A bicycle's saddle height is set by hand, without tools, and this collar closes the seat tube on the seat post. The tube is 30 mm outside and 25.2 mm inside, with a slit at the back 2.5 mm wide and 28 mm long from its top end; the post is 25 mm. A bought quick-release lever with an M6 bolt does the pulling. The frame's top tube lies 38 mm below the tube's end, and the saddle's clamp, 33 mm across, comes down from above and must stop on the collar. The post leans 29 degrees and carries 1,100 N, so 960 N tries to slide it down. Expect wet and grit, and 3,000 pieces a year.

Holding 960 N at a friction of 0.15 takes a band pull of about 960 / (2π x 0.15) = 1.0 kN, plus what bends the slit tube inward. One M6 bolt can give that.

The collar is 6061-T6, cut from 15 mm plate, milled, drilled and powder coated. Its lower 11 mm fits round the tube at 30 mm. The top 4 mm narrows to 25.2 mm and makes a lip that rests on the tube's end. The lip stops the collar sliding down, closes on the post with the tube, and gives the saddle's clamp a 38 mm face to land on.

The ring's wall is 4 mm. Two ears reach back 31 mm, with a 3 mm slit between them. Taking up the post's 0.2 mm play closes it by only 0.6 mm. The bolt lies 22 mm from the axis, clear of the tube; it passes freely through one ear and screws into 9.5 mm of thread in the other.

CAD program (OpenSCAD, mm):

```openscad
// Seat collar.

$fn = 96;

eps = 0.01;

PLATE_SLIT = 3;
SEAT_D = 30;
SEAT_BORE = 25.2;
COLLAR_R = 19;
COLLAR_H = 15;
COLLAR_L = 31;
COLLAR_EAR = 11;
COLLAR_LIP = 4;  // the lip rests on the tube and closes on the post with it
COLLAR_BOLT = [-22, -COLLAR_EAR, COLLAR_H / 2];
EAR_FILLET = 3;

// Clear through the first ear, tapped M6 in the second.
module pinch_hole() {
    translate(COLLAR_BOLT)
        rotate([-90, 0, 0]) {
            translate([0, 0, -eps])
                cylinder(h = COLLAR_EAR + eps, r = 3.3);
            translate([0, 0, -eps])
                cylinder(h = 2 * COLLAR_EAR + 2 * eps, d = 6);
        }
}

module ears() {
    linear_extrude(COLLAR_H)
        hull() {
            translate([-COLLAR_L + EAR_FILLET, -COLLAR_EAR])
                square([COLLAR_L - EAR_FILLET, 2 * COLLAR_EAR]);
            for (side = [-1, 1])
                translate([-COLLAR_L + EAR_FILLET, side * (COLLAR_EAR - EAR_FILLET)])
                    circle(r = EAR_FILLET);
        }
}

module slit() {
    translate([-COLLAR_L - eps, -PLATE_SLIT / 2, -eps])
        cube([COLLAR_L + eps, PLATE_SLIT, COLLAR_H + 2 * eps]);
}

module collar() {
    difference() {
        union() {
            cylinder(h = COLLAR_H, r = COLLAR_R);
            ears();
        }
        translate([0, 0, -eps])
            cylinder(h = COLLAR_H + 2 * eps, d = SEAT_BORE);
        translate([0, 0, -eps])
            cylinder(h = COLLAR_H - COLLAR_LIP + eps, d = SEAT_D);
        slit();
        pinch_hole();
    }
}

collar();
```
